Side armour for the left wheels of a combat robot, one a year. It takes a 400 N ram anywhere along its length, and weight is very short. Places are u/v: mm forward and up from the floor under the rear axle.

Against its inner face:
- brackets, M5: 96.5/62.5, 128/72.5, 213/83, 230/83, and at v 30 u 51.5/68.5/181/198;
- fork bracket, M5: u 334, v 22.5/39.75/57;
- axle screws at 0/44.45 and 279.3/31.75: 8 mm shoulders that reach 8.3 mm into the armour, heads 13 × 5.5; on each, 13 mm spacers run through the wheel to the frame and stop the armour once it has moved in 0.2 mm;
- a bearing housing, 22.9 mm, at 119.2/58.5, let in 2 mm; two M3 screws on a 16 mm circle, the front one 20° below level.

The wheels are 88.9 mm (rear) and 63.5 mm. Inverted, the robot runs on the rear wheels and a point at 285/202; stay clear of that line.

Weight rules out metal: at this size aluminium would weigh three times as much. I mill the plate from 12.7 mm HDPE sheet, which gives under a blow and springs back.

The worst place for a ram is the rear end, 50 mm behind the axle. There 400 N × 50 mm bends a section 66 mm high, less the 13.5 mm head recess: 20,000/(52.5 × 12.7²/6) = 14 MPa, a little over half of what HDPE bears.

The axle heads sit in recesses that leave exactly 8.3 mm under them, so the screws clamp on their shoulders and stand only 1.1 mm proud. The M3 heads are sunk fully.

The top edge is 71.5 mm high at the rear, and its corner is cut off by 12.7 mm. The line on which the inverted robot runs falls 21° toward the rear, and the armour stays just under 6 mm clear of it there, so the robot still stands on its tread. It rises to a hump in the middle, where the upper brackets need cover. A round notch interrupts the hump.

The model, in CadQuery:

```python
"""Left armour."""

import math
import cadquery as cq

CLEARANCE = {3: 3.4, 4: 4.5, 5: 5.5, 6: 6.6}
LEAD_IN = 0.4
PLATE = 12.7
BAY = 70
REAR_D, FRONT_D = 88.9, 63.5
REAR_AXLE = (0, REAR_D / 2)
FRONT_AXLE = (279.3, FRONT_D / 2)
GEARBOX = (119.2, 58.5)
SKID = 5.5
DECK_V, DECK_ANGLE = 71, 10.3


def polar(radius, angle, centre=(0, 0)):
    return (centre[0] + radius * math.cos(math.radians(angle)), centre[1] + radius * math.sin(math.radians(angle)))


def deck_at(u, above=0):
    return (u, DECK_V + u * math.tan(math.radians(DECK_ANGLE)) + above / math.cos(math.radians(DECK_ANGLE)))


ARMOUR_U, ARMOUR_REAR_V, ARMOUR_FRONT_V, ARMOUR_CHAMFER, ARMOUR_DROP = (-50, 350), 71.5, 75, 12.7, 6
ARMOUR_HUMP, ARMOUR_RAMP, ARMOUR_HUMP_FILLET = (78, 248), 11, 15
ARMOUR_NOTCH, ARMOUR_NOTCH_R = (171, 98), 24
REAR_SUPPORT = (89.5, 46, [(96.5, 62.5), (128, 72.5)])
FRONT_SUPPORT = (208, 32, [(213, 83), (230, 83)])
LOW_SUPPORTS_U = (60, 189.5)
LOW_SCREW_V = 30
LOW_SCREW_SPAN = 17
CLEVIS_SCREWS = [(334, 39.75 + k * 17.25) for k in (-1, 0, 1)]
AXLE_D = 8
AXLE_L = 80
AXLE_SINK = 1.7
AXLE_HEAD = (13, 5.5)
BLOCK_D = 23
BLOCK_SINK = 2
BLOCK_PCD = 16
BLOCK_TURN = -20
BLOCK_GRIP = 5
BLOCK_HEAD_BORE = 6
BLOCK_SCREWS = [polar(BLOCK_PCD / 2, BLOCK_TURN + a, GEARBOX) for a in (0, 180)]

LOW_SCREWS = [(u + k * LOW_SCREW_SPAN / 2, LOW_SCREW_V) for u in LOW_SUPPORTS_U for k in (-1, 1)]
SUPPORT_BOLTS = [*REAR_SUPPORT[2], *FRONT_SUPPORT[2], *LOW_SCREWS]
AXLE_SEAT = AXLE_L - AXLE_SINK - BAY  # armour left under an axle's head
AXLE_BORE = AXLE_HEAD[0] + 0.5


def armour_blank():
    (rear, front), (hump, brow) = ARMOUR_U, ARMOUR_HUMP
    blank = (
        cq.Workplane("XY")
        .polyline([
            (rear, SKID), (front, SKID), (front, ARMOUR_FRONT_V), (brow, ARMOUR_FRONT_V), deck_at(brow, -ARMOUR_DROP), deck_at(hump, -ARMOUR_DROP),
            (hump - ARMOUR_RAMP, ARMOUR_REAR_V), (rear + ARMOUR_CHAMFER, ARMOUR_REAR_V), (rear, ARMOUR_REAR_V - ARMOUR_CHAMFER)])
        .close()
        .extrude(-PLATE)
        .edges(cq.selectors.NearestToPointSelector((brow, ARMOUR_FRONT_V, -PLATE / 2)))
        .fillet(ARMOUR_HUMP_FILLET)
        .edges(cq.selectors.NearestToPointSelector((hump - ARMOUR_RAMP, ARMOUR_REAR_V, -PLATE / 2)))
        .fillet(8)
    )
    notch = cq.Workplane("XY").pushPoints([ARMOUR_NOTCH]).circle(ARMOUR_NOTCH_R).extrude(-PLATE)
    return blank.cut(notch)


def head_bores(places, d, depth):
    """Bores for screw heads, from depth below the top face out through the underside."""
    return cq.Workplane("XY", origin=(0, 0, -depth)).pushPoints(places).circle(d / 2).extrude(-PLATE)


def armour():
    return (
        armour_blank()
        # gearbox block seat, with a lead-in
        .pushPoints([GEARBOX])
        .hole(BLOCK_D, BLOCK_SINK)
        .edges(cq.selectors.NearestToPointSelector((*GEARBOX, 0)))
        .chamfer(LEAD_IN)
        .pushPoints([*SUPPORT_BOLTS, *CLEVIS_SCREWS])
        .hole(CLEARANCE[5])
        .pushPoints(BLOCK_SCREWS)
        .hole(CLEARANCE[3])
        .cut(head_bores(BLOCK_SCREWS, BLOCK_HEAD_BORE, BLOCK_SINK + BLOCK_GRIP))
        .pushPoints([REAR_AXLE, FRONT_AXLE])
        .hole(AXLE_D + 0.1)
        .cut(head_bores([REAR_AXLE, FRONT_AXLE], AXLE_BORE, AXLE_SEAT))
    )


result = armour()
```
